This shaft carries a worm wheel between two bushes and an overhung spur pinion. Count from the wheel's mid-plane. The bushes, of 90 mm bore, reach from 60 to 152 mm on each side. The wheel has a 90 mm bore and takes a 25 x 14 x 100 mm key. The pinion is 140 mm wide and centred 410 mm out, with an 80 mm bore and a 22 x 14 x 110 mm key. A 20 mm plate and an M20 x 45 screw close its outer face. The pinion takes 14.9 kN and 1,540 Nm, and its teeth suffer if the shaft slopes. At the other end a switch shaft of 12 mm reaches in to 158 mm, with a 4 x 40 mm cross pin at 168 mm. It must be turned without thrust or side load, and the switch's body begins at 186 mm. Six are made a year.

Stiffness matters more than strength here. At the near bush's middle, 300 mm from the pinion's, bending is 14.9 kN × 0.3 m = 4.5 kNm, or 63 MPa on 89.92 mm. That is little for 42CrMo4. But the slope at the pinion is already about 0.0015, and an 80 mm shaft would bend 1.6 times as much, so I keep the full 90 mm bore size up to the pinion.

There it steps down to 79.96 mm. The seat ends 1 mm inside the pinion's outer face, so the plate clamps the pinion against the shoulder. The M20 thread is 32 mm deep. Both key seats are 9 mm deep.

The switch end stops at 180 mm. A 14 mm bore clears the switch's shaft, and a 5 mm slot, 17 mm deep, drives the cross pin, which can float in it. The shaft is turned, then milled.

The model, in CadQuery:

```python
"""Pinion shaft, along Z. The wheel's mid-plane is at Z = 1690, the pinion's at Z = 1280, and the switch end is the upper one."""

import cadquery as cq

GEAR_X = 1280
PINION_W = 140
SHAFT_D = 90
PINION_SEAT_D = 80
SLIP = 0.04
PINION_KEY = (22, 14, 110, 9)
WHEEL_KEY = (25, 14, 100, 9)
CASE_X = 1690
BOSS_L = 320
STUB = 20
DRIVER_SLOT = (5, 17)
LIMIT_BORE = 14
PINION_X = GEAR_X - PINION_W / 2


def tapped(d, depth):
    """A blind thread down from Z = 0, with the tap drill's run-on below it."""
    core = d - {8: 1.25, 10: 1.5, 12: 1.75, 16: 2, 20: 2.5}[d]
    profile = [(0, 0), (d / 2, 0), (d / 2, -depth), (core / 2, -depth), (core / 2, -depth - d / 2), (0, -depth - d / 2 - 0.3 * core)]
    return cq.Workplane("XZ").polyline(profile).close().revolve(360, (0, 0), (0, 1))


def key_seat(key, d, z):
    """The place of a key that lies along Z, on the +X side of a shaft."""
    return cq.Plane(origin=(d / 2 - key[3], 0, z), xDir=(0, 0, 1), normal=(1, 0, 0))


def make_key(key, place):
    return cq.Workplane(place).slot2D(key[2], key[0]).extrude(key[1])


SHAFT_END, SHAFT_FIT_D = CASE_X + BOSS_L / 2 + STUB, SHAFT_D - 0.08

pinion_seat = (
    cq.Workplane("XY", origin=(0, 0, PINION_X + 1))
    .circle((PINION_SEAT_D - SLIP) / 2)
    .extrude(PINION_W - 1)
    .faces("<Z").edges().chamfer(1)
)

shaft = (
    cq.Workplane("XY", origin=(0, 0, PINION_X + PINION_W))
    .circle(SHAFT_FIT_D / 2)
    .extrude(SHAFT_END - PINION_X - PINION_W)
    .faces("<Z or >Z").edges().chamfer(1)
    .union(pinion_seat)
    .cut(make_key(PINION_KEY, key_seat(PINION_KEY, PINION_SEAT_D, GEAR_X)))
    .cut(make_key(WHEEL_KEY, key_seat(WHEEL_KEY, SHAFT_D, CASE_X)))
    .cut(tapped(20, 32).rotate((0, 0, 0), (1, 0, 0), 180).translate((0, 0, PINION_X + 1)))
)

end = cq.Workplane("XY", origin=(0, 0, SHAFT_END))
shaft = (
    shaft
    .cut(end.circle(LIMIT_BORE / 2).extrude(-(STUB + 8)))
    .cut(end.rect(DRIVER_SLOT[0], SHAFT_D).extrude(-DRIVER_SLOT[1]))
)

result = shaft
```
